Four muscle-signal amplifiers sit on the chest wing of a prosthetic arm's socket. This panel covers them and anchors the chest strap.

- Datum: x forward, y toward the sound side, z up. Places on the frame are (bearing, z): 0° flank, 90° front, about the vertical axis x -14, y 170. The frame's surface comes as a file.
- Wing: bearings 27 to 91°, z 184 to 281. A saddle, whose face stands 4.6 mm off the frame, continues above. Toward the shoulder the panel meets the shoulder cap, which stands on the frame and whose surface comes as a file too. Both seams are 0.4 mm.
- Amplifiers, 29 × 14 mm, long side upright, stand 2.8 mm proud at (45, 228), (56, 216), (66.5, 238), (77, 215). Their 3 mm leads leave toward the shoulder above z 264, short of y 93.
- M4 threads in the frame, each in a flat 10 mm seat that stands 1 mm out: (66.5, 198), (83, 246), (81, 271).
- Strap tape, 31 mm wide and 1.5 mm thick, for a 25 mm strap: its plane passes y 62, z 269 and falls 26° toward the sound side. Its outer face follows the corners (x, distance) (63.3, 17), (74.2, 40), (84.2, 84), (87.3, 115), rounded to 70 and 200 mm. Pull about 100 N.
- Removable for service; sweat; 25 a year.

The panel must follow one wearer's chest, so it is sintered in PA12 from the scan and sealed against sweat.

Its outer face stands 4.6 mm off the frame, level with the saddle. Inside, a pocket 3.4 mm high clears the amplifiers, which stand 2.8 mm, and the 3 mm leads. That leaves a 1.2 mm skin.

The strap's pull passes along this skin to the screws. Round the three screws I leave solid islands of 12 mm, on flat seats, with countersinks so that no head catches clothing. Undoing those screws opens all four amplifiers.

The strap's tape needs a smooth bed that the chest doesn't offer, so a raised land, 31 mm wide, follows the tape's path just under its inner face. The 100 N pull then runs along the bond. The land takes its width from the tape, not from the strap: at the strap's 25 mm it would be 6 mm narrower than the tape, whose edges would hang free by 3 mm on each side.

A notch at the top corner, above z 264 and up to y 93, lets the leads out. The outer edge leans inward by 35°, so cloth slides over it.

The part in CadQuery (millimetres):

```python
"""Front panel."""

import math
import cadquery as cq

TORSO_MIDDLE, TORSO_DOME, TORSO_LEAN = (-14, 170), 84, -26
TORSO = [(-12, -120, 105, 40, 300, 2.5, 170), (35, -122, 106, 35, 305, 2.5, 170), (80, -124, 107, 24, 316, 2.5, 170), (120, -128, 104, 17, 323, 2.5, 170),
         (165, -134, 94, 17, 323, 2.5, 170), (205, -137, 80.5, 20, 320, 2.5, 170), (326, -136, 75, 24, 316, 2.5, 170)]
SADDLE_WALL, SADDLE_BEVEL, PANEL_TOP, BOND_GAP, SEAM_GAP = 4.6, 35, 281, 0.2, 0.4
SADDLE_LINE = [(-56, 272), (-52, 287), (-52, 298), (-47, 307), (-38, 309), (-27, 308), (-16, 304.5), (-6, 298), (10, 292), (23, 287), (30, 275), (31, 256), (31, 238), (31, 222), (33, 212),
               (40, 202), (48, 193), (56, 188), (73, 187), (86, 201), (89.5, 245), (87, 286), (72, 299), (50, 303), (29, 306.5), (17.5, 310), (9, 316), (-10, 321.3), (-39, 323.5), (-67, 322.5),
               (-82, 310), (-84, 285), (-74, 269)]
PANEL_ROOM, PANEL_ROOM_HIGH = [(39, 264), (38, 242), (38.5, 216), (47, 202), (57, 195), (73, 194), (82, 204), (84, 240), (81, 270), (72, 283), (55, 286), (40, 283)], 3.4  # for amplifiers and leads
LEAD_NOTCH = (93, 264)  # the leads leave the panel at this y, above this height
PANEL_BOLTS = [(66.5, 198), (83, 246), (81, 271)]
SADDLE_SEAT = 4.2
CAP = [(0, [(-30, 262), (-36, 279), (-24, 302), (0, 310), (23, 302), (33, 279), (24, 256), (0, 247), (-14, 250), (-24, 256)]),
       (6, [(-52, 264), (-58, 281), (-41, 299), (0, 310.5), (32, 301), (43, 278), (32, 249), (0, 238), (-23, 248), (-39, 258)]),
       (18, [(-76, 262), (-84, 280), (-68, 295), (-2, 306.5), (40, 300), (52, 276), (39, 243), (0, 227), (-33, 246), (-56, 257)]),
       (36, [(-92, 259), (-99, 277), (-85, 295), (-6, 302.5), (44, 298), (56, 274), (44, 241), (0, 222), (-42, 246), (-68, 257)]),
       (60, [(-99, 257), (-106, 274), (-93, 292), (-12, 299), (45, 295), (58, 272), (46, 242), (0, 224), (-45, 246), (-72, 256)]),
       (84, [(-100, 257), (-107, 272), (-90, 287), (-18, 294), (40, 288), (54, 270), (44, 244), (0, 228), (-45, 246), (-72, 255)]),
       (104, [(-98, 257), (-104, 270), (-86, 282), (-18, 288), (32, 280), (46, 266), (38, 246), (0, 232), (-45, 246), (-72, 254)])]
SEAT_D = 10
SEAT_OUT = 1
WEB = 1.5
UPPER_PLANE = (62, 269, 26)
UPPER_PATCH, UPPER_PATCH_WIDTH = [(63.3, 17), (74.2, 40, 70), (84.2, 84, 200), (87.3, 115)], 31  # the strap's tape
CLEAR = {2: 2.4, 2.5: 2.9, 3: 3.4, 4: 4.5, 5: 5.5}
UPRIGHT = cq.Location(cq.Plane((0, 0, 0), (0, 0, 1), (0, 1, 0)))


def running(points):
    """The length run at each point of a line."""
    run = [0.0]
    for a, b in zip(points, points[1:]):
        run.append(run[-1] + (b - a).Length)
    return run


def section(x, y0, y1, z0, z1, n, mid, spans=12):
    """The outline across X at x: y0 to y1 wide at height mid, z0 to z1 high. n: 2 an ellipse, 3 full, 6 nearly square."""
    y, half, edges = (y0 + y1) / 2, (y1 - y0) / 2, []
    for high in (z1 - mid, z0 - mid):
        turns = [k * math.pi / 400 for k in range(401)]
        rise = [abs(math.sin(t)) ** (2 / n) if 0 < k < 400 else 0 for k, t in enumerate(turns)]
        fine = [cq.Vector(x, y + half * math.copysign(abs(math.cos(t)) ** (2 / n), math.cos(t)), mid + high * r) for t, r in zip(turns, rise)]
        run = running(fine)
        points = [fine[0]]
        for k in range(1, spans):
            s = run[-1] * k / spans
            i = sum(r <= s for r in run) - 1
            points.append(fine[i] + (fine[i + 1] - fine[i]) * ((s - run[i]) / (run[i + 1] - run[i])))
        points.append(fine[-1])
        ways = [cq.Vector(0, 0, way * high).normalized() * (run[-1] / spans) for way in (1, -1)]
        edges.append(cq.Edge.makeSpline(points, tangents=ways, parameters=list(range(spans + 1)), scale=False))
    return cq.Wire.assembleEdges(edges)


def domed(row, depth, lean):
    """Rows that close an end over depth, with its crown moved by lean."""
    x, y0, y1, z0, z1, n, mid = row
    y = (y0 + y1) / 2
    return [(x + depth * (1 - math.sqrt(1 - f * f)), y + (y0 - y) * f + lean * (1 - f), y + (y1 - y) * f + lean * (1 - f), mid + (z0 - mid) * f, mid + (z1 - mid) * f, n, mid)
            for f in (0.12, 0.2, 0.3, 0.4, 0.5, 0.6, 0.7, 0.8, 0.87, 0.93, 0.97, 0.99, 1)]


def even(rows, step):
    """Rows at even steps, on curves that pass through the given ones and never overshoot them."""
    steps = [math.hypot(b[0] - a[0], max(abs(v - u) for u, v in zip(a[1:5], b[1:5]))) for a, b in zip(rows, rows[1:])]
    rates = [[(v - u) / h for u, v in zip(a, b)] for a, b, h in zip(rows, rows[1:], steps)]
    slopes = [rates[0], *([2 * p * q / (p + q) if p * q > 0 else 0 for p, q in zip(a, b)] for a, b in zip(rates, rates[1:])), rates[-1]]
    out, count = [], max(round(sum(steps) / step), 8)
    for i in range(count):
        s, k = i * sum(steps) / (count - 1), 0
        while k < len(steps) - 1 and s > steps[k]:
            s, k = s - steps[k], k + 1
        t, h = s / steps[k], steps[k]
        out.append([(1 + 2 * t) * (1 - t) ** 2 * a + t * (1 - t) ** 2 * h * p + t * t * (3 - 2 * t) * b + t * t * (t - 1) * h * q
                    for a, b, p, q in zip(rows[k], rows[k + 1], slopes[k], slopes[k + 1])])
    return out


def torso(depth=0.0):
    """The wearer's trunk as the frame wraps it, or the layer that lies depth further in."""
    rows = TORSO
    if depth:
        near = [(rows[max(k - 1, 0)], rows[min(k + 1, len(rows) - 1)]) for k in range(len(rows))]
        rows = [(r[0], *(r[i] + depth * math.hypot(1, (b[i] - a[i]) / (b[0] - a[0])) * (1 if i % 2 else -1) for i in range(1, 5)), *r[5:]) for r, (a, b) in zip(rows, near)]
        rows[0] = (rows[0][0] - depth, *rows[0][1:])
        rows[-1] = (rows[-1][0] - depth, *rows[-1][1:])
    rows = rows[:-1] + domed(rows[-1], depth - TORSO_DOME, TORSO_LEAN)[::-1]
    return cq.Solid.makeLoft([section(*r).moved(UPRIGHT) for r in even(rows, 18)])


TRUNK = torso()


def spot(bearing, height):
    """The plane on the frame's outside at a bearing (0 the flank, 90 the front) and a height: X level, Z outward."""
    start = cq.Vector(TORSO_MIDDLE[0], TORSO_MIDDLE[1], height)
    way = cq.Vector(math.sin(math.radians(bearing)), -math.cos(math.radians(bearing)), 0)
    inside = cq.Edge.makeLine(start - way * 300, start + way * 300).intersect(TRUNK)
    hit = max(inside.Vertices(), key=lambda v: (v.Center() - start).dot(way))
    point = hit.Center()
    normal = min(TRUNK.Faces(), key=lambda f: f.distance(hit)).normalAt(point)
    return cq.Plane(point, cq.Vector(0, 0, 1).cross(normal), normal)


def trim_line(line, bevel=0):
    """A closed band that stands on the trunk along a line of (bearing, height): square, or leaning inward by a bevel."""
    planes = [spot(*p) for p in line]
    points = [p.origin for p in planes]
    outward = [(points[(k + 1) % len(line)] - points[k - 1]).cross(p.zDir).normalized() for k, p in enumerate(planes)]
    steps = running(points + points[:1])
    rises = [p.zDir - away * math.tan(math.radians(bevel)) for p, away in zip(planes, outward)]
    rims = [cq.Edge.makeSpline([q + rise * out for q, rise in zip(points, rises)], periodic=True, parameters=steps) for out in ((-2, 9) if bevel else (-13, 14))]
    return cq.Face.makeRuledSurface(*rims)


def panel(inner, outer, line):
    """What a trim line encloses of the layer between two depths."""
    return min(torso(outer).cut(torso(inner)).split(trim_line(line)).Solids(), key=lambda s: s.Volume())


def polar(radius, angle, about=(0, 0)):
    return about[0] + radius * math.cos(math.radians(angle)), about[1] + radius * math.sin(math.radians(angle))


def legs(corners):
    """A path through corners (x, y[, radius]) as (start, heading, straight length, turn, radius), left turns positive."""
    headings = [math.degrees(math.atan2(b[1] - a[1], b[0] - a[0])) for a, b in zip(corners, corners[1:])]
    turns = [(b - a + 180) % 360 - 180 for a, b in zip(headings, headings[1:])] + [0]
    radii = [c[2] for c in corners[1:-1]] + [0]
    cuts = [0] + [r * math.tan(math.radians(abs(t)) / 2) for r, t in zip(radii, turns)]
    return [(polar(cuts[k], headings[k], corners[k]), headings[k], math.dist(corners[k][:2], corners[k + 1][:2]) - cuts[k] - cuts[k + 1], turns[k], radii[k]) for k in range(len(headings))]


def ribbon(plane, corners, near, far):
    """The outline between two offsets to the right of a path."""
    path, ends = legs(corners), []
    for offset in (near, far):
        first = polar(offset, path[0][1] - 90, corners[0])
        plane = plane.moveTo(*first)
        for start, heading, length, bend, radius in path:
            end = polar(length, heading, start)
            if length > 1e-6:
                plane = plane.lineTo(*polar(offset, heading - 90, end))
            if bend:
                side = math.copysign(90, bend)
                centre = polar(radius, heading + side, end)
                plane = plane.threePointArc(*(polar(radius + offset * side / 90, heading - side + bend * f, centre) for f in (0.5, 1)))
        ends.append((first, polar(offset, heading - 90, end)))
    for a, b in zip(*ends):
        plane = plane.moveTo(*a).lineTo(*b)
    return plane.wire()


def strap_plane(y, z, slope):
    return cq.Location(cq.Vector(0, y, z), cq.Vector(1, 0, 0), -slope)


UPPER_LOOP = strap_plane(*UPPER_PLANE)


def land(place, corners, width, under=0.0):
    """A raised bed for a strap's end."""
    return ribbon(cq.Workplane("XY", origin=(0, 0, -width / 2)), corners, -15, -under).extrude(width).val().moved(place)


def screw_room(d):
    """A flat seat on the frame and a countersunk hole for an ISO 10642 screw, about Z."""
    hole, head = CLEAR[d] / 2, 1.12 * d
    return (
        cq.Workplane("XZ")
        .polyline([
            (0, -2.5), ((SEAT_D + 3) / 2, -2.5), ((SEAT_D + 3) / 2, SEAT_OUT), (hole, SEAT_OUT),
            (hole, SADDLE_SEAT - head + hole), (head, SADDLE_SEAT), (head, SADDLE_SEAT + 4), (0, SADDLE_SEAT + 4),
        ])
        .close()
        .revolve(360, (0, 0, 0), (0, 1, 0))
        .val()
    )


def cap_body(wall=0.0):
    """The cap's outside, or the room that lies a wall further in."""
    steps = running([cq.Vector(x, 0, z) for x, z in CAP[1][1] + CAP[1][1][:1]])
    rings = []
    for y, ring in CAP:
        points = [cq.Vector(x, y + 0.75 * wall, z) for x, z in ring]
        inward = [cq.Vector(0, 1, 0).cross((after - here).normalized() + (here - before).normalized()).normalized()
                  for before, here, after in zip(points[-1:] + points, points, points[1:] + points)]
        rings.append(cq.Wire.assembleEdges([cq.Edge.makeSpline([p + way * wall for p, way in zip(points, inward)], periodic=True, parameters=steps)]))
    return cq.Solid.makeLoft(rings)


def trimmed(blank):
    """What the saddle's bevelled outline encloses of a blank, scribed to the cap."""
    pieces = blank.cut(cap_body(-SEAM_GAP)).val().split(trim_line(SADDLE_LINE, bevel=SADDLE_BEVEL)).Solids()
    return sorted(pieces, key=lambda s: s.Volume())[-2]


seats = [cq.Location(spot(*s)) for s in PANEL_BOLTS]
bed = land(UPPER_LOOP, [polar(6, legs(UPPER_PATCH)[0][1], UPPER_PATCH[0]), *UPPER_PATCH[1:]], UPPER_PATCH_WIDTH, WEB).cut(torso(-4))
layer = torso(-SADDLE_WALL).cut(torso(-BOND_GAP))
post = cq.Solid.makeCylinder(SEAT_D / 2 + 1, 12, cq.Vector(0, 0, -5))
room = panel(2, -PANEL_ROOM_HIGH, PANEL_ROOM).cut(*(post.moved(s) for s in seats))

cover = (
    cq.Workplane(obj=layer)
    .union(bed)
    .intersect(cq.Workplane("XY", origin=(0, 0, 100)).box(200, 200, PANEL_TOP - 100, centered=False))
    .cut(cq.Workplane("XY", origin=(0, 0, LEAD_NOTCH[1])).box(200, LEAD_NOTCH[0], PANEL_TOP + 1 - LEAD_NOTCH[1], centered=False))
)
screw = screw_room(4)
for s in seats:
    cover = cover.cut(screw.moved(s))
cover = cover.cut(room)

result = cq.Workplane(obj=trimmed(cover))
```
